The rod of a robot's balancing cylinder leaves through a removable end piece, which seals and guides it. Datum: the cylinder block's outer face, inward negative.

- Block: bore of 55 with a lead-in; four M10 threads on a 76 mm circle.
- Rod: 25 mm, chromed, sliding 242 mm each stroke, with some side load.
- The piston can come to −20.5.
- Oil at 230 bar in work, 300 in fast strokes; rated for 350.
- Bought seals to house: rod U-cup 25 by 35 by 7, wiper 25 by 33 by 5, guide strip 9.5 by 1.5, O-ring 50 by 3 with a 1.4 mm back-up ring.
- Dusty hall, three shifts. 1,500 a year.

At 350 bar the oil pushes on the ring between bore and rod with 1,885 mm² × 35 MPa = 66 kN, or 16.5 kN on each M10. A 14 mm flange, 96 across, passes this to the screws.

The piece is turned from continuous-cast iron bar, which is dense enough to hold oil and cuts clean grooves. A spigot reaches 18 into the block and stays 2.5 clear of the piston. It carries the O-ring, with the back-up ring on the side away from the oil.

Inside, in order from the oil, lie U-cup, guide strip and wiper. The strip keeps the rod off the iron, which has a bore of 25.3. A stiff U-cup is hard to fold into a closed groove this small. Its groove therefore has only a low rim on the oil side, 34 mm against 35, and the seal snaps in behind it. Pressure then holds it against the solid side.

The model, in CadQuery:

```python
"""Gland."""

import math
import cadquery as cq

CLEAR = {3: 3.4, 4: 4.5, 5: 5.5, 6: 6.6, 8: 9, 10: 11, 12: 13.5, 16: 17.5, 24: 26}  # ISO 273
SLIP = 0.04
SHORT_LEAD = 3
LEAD_SLOPE = math.tan(math.radians(20))

ROD_D = 25
GLAND_T, GLAND_IN, GLAND_D, GLAND_PCD = 14, 18, 96, 76  # the piston stays clear of the spigot
GLAND_BORE = 55  # of the block

ROD_SEAL_D, ROD_SEAL_W = 35, 7
WIPER_D, WIPER_W = 33, 5
STRIP_W, STRIP_T, RUN_GAP = 9.5, 1.5, 0.3  # guide strips keep rod and piston off the metal
BACKUP_T = 1.4
ROD_SEAL_GROOVE = (ROD_SEAL_D, -14, -14 + ROD_SEAL_W + 1)  # diameter, from, to
ROD_GUIDE_GROOVE = (ROD_D + 2 * STRIP_T, -4, -4 + STRIP_W + 0.2)
RETAINING_D = ROD_SEAL_D - 1  # the rod seal snaps in behind this rim, and the oil presses it onto the groove's solid side
GLAND_GROOVE = (GLAND_BORE - 4.6, -12, -8 + BACKUP_T)  # diameter, from, to

SPIGOT_R = (GLAND_BORE - SLIP) / 2
OUTSIDE = [
    (SPIGOT_R - 1, -GLAND_IN),
    (SPIGOT_R, -GLAND_IN + 1),
    (SPIGOT_R, 0),
    (GLAND_D / 2 - 1, 0),
    (GLAND_D / 2, 1),
    (GLAND_D / 2, GLAND_T - 1),
    (GLAND_D / 2 - 1, GLAND_T),
]
BORE = [
    (RETAINING_D / 2 + SHORT_LEAD * LEAD_SLOPE, -GLAND_IN),
    (RETAINING_D / 2, -GLAND_IN + SHORT_LEAD),
    (RETAINING_D / 2, ROD_SEAL_GROOVE[2]),
    ((ROD_D + RUN_GAP) / 2, ROD_SEAL_GROOVE[2]),
    ((ROD_D + RUN_GAP) / 2, GLAND_T - WIPER_W),
    (WIPER_D / 2, GLAND_T - WIPER_W),
    (WIPER_D / 2, GLAND_T - 0.5),
    (WIPER_D / 2 + 0.5, GLAND_T),
]


def groove(d, z0, z1):
    return cq.Workplane("XY", origin=(0, 0, z0)).circle(d / 2 + 6).circle(d / 2).extrude(z1 - z0)


def inner_groove(d, z0, z1):
    return cq.Workplane("XY", origin=(0, 0, z0)).circle(d / 2).extrude(z1 - z0)


gland = (
    cq.Workplane("XZ")
    .polyline(OUTSIDE + BORE[::-1])
    .close()
    .revolve(360, (0, 0, 0), (0, 1, 0))
    .cut(groove(*GLAND_GROOVE))
    .cut(inner_groove(*ROD_GUIDE_GROOVE))
    .cut(inner_groove(*ROD_SEAL_GROOVE))
)

screws = (
    cq.Workplane("XY", origin=(0, 0, -1))
    .polarArray(GLAND_PCD / 2, 45, 360, 4)
    .circle(CLEAR[10] / 2)
    .extrude(GLAND_T + 2)
)

result = gland.cut(screws)
```
